- Job: the hinge end of a folding aircraft arm. Datum: the pivot, a level M4 bolt between lugs 19 mm apart.
- Arm tube: 22 mm outside, axis 18 mm above the pivot, rising 7° when open; to be fixed for good.
- Stop: a vertical bracket face 5 mm inboard of the pivot, 29 mm wide, reaching 33.5 mm above it.
- Latch: a hook sweeps in just above a plate whose top is 35.5 mm over the pivot. Its inner face has a 13.85 mm radius, centred 16 mm inboard and 1.2 mm to the side.
- Folded: turned 90° down from open, stopped by the edge of the bottom plate, 5 mm inboard of the pivot and 4.5 to 6.5 mm below it.
- A cable passes into the tube through a 16 mm grommet.
- Load: 25 N square to the arm, 320 mm along it; the hook holds 20 N.
- Outdoors; 9,000 a year, a third in a signal colour.

Socket, hinge, stop, latch lug and heel in one piece call for moulding, and 9,000 a year will carry a mould. Glass-filled nylon can be coloured for the signal arms.

Thrust makes 25 × 0.320 = 8 N m, which presses the top of a 29 mm wide flange on the bracket with about 265 N, only a few MPa. The flange is cut at 7° to meet that face squarely. Even without help from the ribs, the socket's foot, 26.5 mm outside and 22.25 mm inside, sees only about 9 MPa.

The mould opens along the tube. The socket's wall therefore thins from 2.1 mm at its foot to 1.25 mm at the mouth, and the tube is bonded and riveted. Slides form the pivot and rivet holes. A pocket cores the flange to a 2.5 mm wall around the cable hole. Two 2.2 mm ribs and a 6 mm heel tie the hinge to the socket, and the heel stops the folded arm. The lug on top is rounded to the hook's arc. Inside corners at the socket's foot, in the gullies and in the pocket have 1 mm radii.

CAD program (build123d, mm):

```python
"""Arm root. The origin is the arm's pivot and x runs out along the tube, so what is level on the aircraft slopes 7 degrees down toward +x here."""

from math import cos, radians, sin, tan
from build123d import *

M2, M25, M3, M4 = 2, 2.5, 3, 4
CLEAR = {M2: 2.2, M25: 2.7, M3: 3.2, M4: 4.2}
RIVET_HOLE = 3.1
SOCKET_BOND = 0.25
DRAFT, SOCKET_DRAFT, CORE_DRAFT = 1, 0.8, 0.6
SHUT_OFF = 4  # the lean of edges at which a mould's cavity shuts on its core
INSIDE_R = 1  # half a wall, in the inside corners of the nylon mouldings
PLATE_T, FLOOR_Z, FRAME_H = 2, 292.5, 38
ROOF_Z = FLOOR_Z + FRAME_H + PLATE_T
PLATE_R = 135
BRACKET_W = 29
LUG_R, LUG_W, LUG_OUT = 4.5, 5, 5
PIVOT_R, PIVOT_Z = PLATE_R + LUG_OUT, FLOOR_Z + LUG_R
LATCH_R = 124
LATCH_H = 12
CATCH_R = 13.8
CATCH_AT = (0, -1.2)  # hook and lug are eccentric to the latch's own pivot, 16 inboard of the arm's: the hook enters with 0.7 of play and draws the arm up to its stop
RISE = 7
FOLD = 90
TUBE_D = 22
TUBE_UP = 18
SOCKET_D, ROOT_L, ROOT_WALL, ROOT_RIVET_X, ROOT_CABLE_D = 26, 38, 2.5, 20, 16
KNUCKLE_W = BRACKET_W - 2 * LUG_W - 0.4
ROOT_FLANGE = [(KNUCKLE_W / 2 - 0.2, 2.6), (KNUCKLE_W / 2 - 0.2, 6), (14.5, 6, 1), (14.5, 32, 3), (7, 34.5, 2), (5, 38.5, 1.5)]
ROOT_POCKET = (-12, 12, 7.5, 29.5, 5)  # cores the flange out round the grommet
ROOT_RIB, HEEL_W, HEEL_DROP = 2.2, 6, 12
HEEL_X = (LUG_R + PLATE_T) * sin(radians(FOLD - RISE)) - LUG_OUT * cos(radians(FOLD - RISE))
X = Vector(1, 0, 0)
Y = Vector(0, 1, 0)
STANDING = (Align.CENTER, Align.CENTER, Align.MIN)


def outline(corners, plane=Plane.XY):
    """A sketch through corners (x, y) or (x, y, radius)."""
    turn = sum(a[0] * b[1] - b[0] * a[1] for a, b in zip(corners, [*corners[1:], corners[0]]))
    with BuildSketch(plane) as sketch:
        Polygon(*[c[:2] for c in corners[::1 if turn > 0 else -1]], align=None)
        for x, y, radius in (c for c in corners if len(c) > 2):
            fillet(sketch.vertices().sort_by_distance((x, y, 0))[0], radius)
    return sketch.sketch


def panel(x0, x1, y0, y1, radius=0, plane=Plane.XY):
    """A sketch of a rectangle between its edges."""
    return outline([(x, y, radius) if radius else (x, y) for x, y in ((x0, y0), (x1, y0), (x1, y1), (x0, y1))], plane)


def disc(d, at=(0, 0), plane=Plane.XY):
    with BuildSketch(plane) as sketch:
        with Locations(at):
            Circle(d / 2)
    return sketch.sketch


def holes(mouths, way, d, depth):
    """Drills the piece being built from each mouth along way."""
    with Locations(*[Plane(mouth, z_dir=way).location for mouth in mouths]):
        Cylinder(d / 2, depth, align=STANDING, mode=Mode.SUBTRACT)


def root_pocket():
    with BuildPart() as pocket:
        extrude(panel(*ROOT_POCKET, Plane.YZ), LUG_OUT, dir=-X, taper=-DRAFT)
        fillet(pocket.edges().group_by(Axis.X)[-1], INSIDE_R)
    return pocket.part


def make_arm_root():
    level = Rot(0, RISE, 0)  # the centre frame, seen from the arm
    stop_face = Plane(level * Plane.YZ.offset(-LUG_OUT).location)
    flange = outline(ROOT_FLANGE + [(-y, *rest) for y, *rest in ROOT_FLANGE[::-1]], Plane.YZ)
    hook_way = level * Pos(LATCH_R - PIVOT_R, 0, ROOF_Z - PIVOT_Z - 0.3) * (disc(3 * CATCH_R, CATCH_AT) - disc(2 * CATCH_R, CATCH_AT))
    socket_d = SOCKET_D + 2 * ROOT_RIVET_X * tan(radians(SOCKET_DRAFT))
    side = ROOT_FLANGE[0][0] - 0.2
    belly, slope, pocket = TUBE_UP - SOCKET_D / 2, tan(radians(SHUT_OFF)), root_pocket()
    with BuildPart() as root:
        for y in (side - ROOT_RIB, -side):
            extrude(panel(y, y + ROOT_RIB, -LUG_R, TUBE_UP - 6, plane=Plane.YZ), ROOT_L - 1, taper=CORE_DRAFT)
        extrude(outline([(0, 0.3 - LUG_R), (ROOT_L, belly + 1), (ROOT_L, -HEEL_DROP), (0, -HEEL_DROP)], Plane.XZ), SOCKET_D, both=True, mode=Mode.SUBTRACT)
        extrude(panel(-HEEL_W / 2, HEEL_W / 2, -HEEL_DROP, belly + 2, plane=Plane.YZ), ROOT_L - 7, taper=CORE_DRAFT)
        for scrap in ([(-1, slope - LUG_R), (HEEL_X, -LUG_R - HEEL_X * slope), (HEEL_X, -HEEL_DROP - 1), (-1, -HEEL_DROP - 1)],
                      [(HEEL_X + 4, -HEEL_DROP - 1), (HEEL_X + 15, -1), (ROOT_L - 7, belly + 1), (ROOT_L - 7, -HEEL_DROP - 1)]):
            extrude(outline(scrap, Plane.XZ), HEEL_W, both=True, mode=Mode.SUBTRACT)
        extrude(disc(socket_d, (0, TUBE_UP), Plane.YZ), ROOT_L, taper=SOCKET_DRAFT)
        fillet([edge for edge in root.edges(Select.NEW) if edge.length > ROOT_L / 2 and abs(edge.center().Y) < side - ROOT_RIB / 2], INSIDE_R)  # the gullies between the ribs
        extrude(flange, ROOT_WALL, taper=DRAFT)
        fillet([edge for edge in root.edges(Select.NEW) if edge.center().Z > TUBE_UP / 2], INSIDE_R)  # the socket's foot
        extrude(flange, LUG_OUT, dir=-X, taper=DRAFT)
        split(bisect_by=stop_face)
        add(pocket, mode=Mode.SUBTRACT)
        Cylinder(LUG_R, KNUCKLE_W, rotation=(90, 0, 0))
        extrude(disc(TUBE_D + SOCKET_BOND, (0, TUBE_UP), Plane.YZ.offset(ROOT_WALL)), ROOT_L, taper=-CORE_DRAFT, mode=Mode.SUBTRACT)
        extrude(hook_way, LATCH_H, mode=Mode.SUBTRACT)
        holes([(0, 0, TUBE_UP)], X, ROOT_CABLE_D, ROOT_WALL)
        holes([(0, SOCKET_D, 0)], -Y, CLEAR[M4], 2 * SOCKET_D)
        holes([(ROOT_RIVET_X, SOCKET_D, TUBE_UP)], -Y, RIVET_HOLE, 2 * SOCKET_D)
    return root.part


result = make_arm_root(*())
```
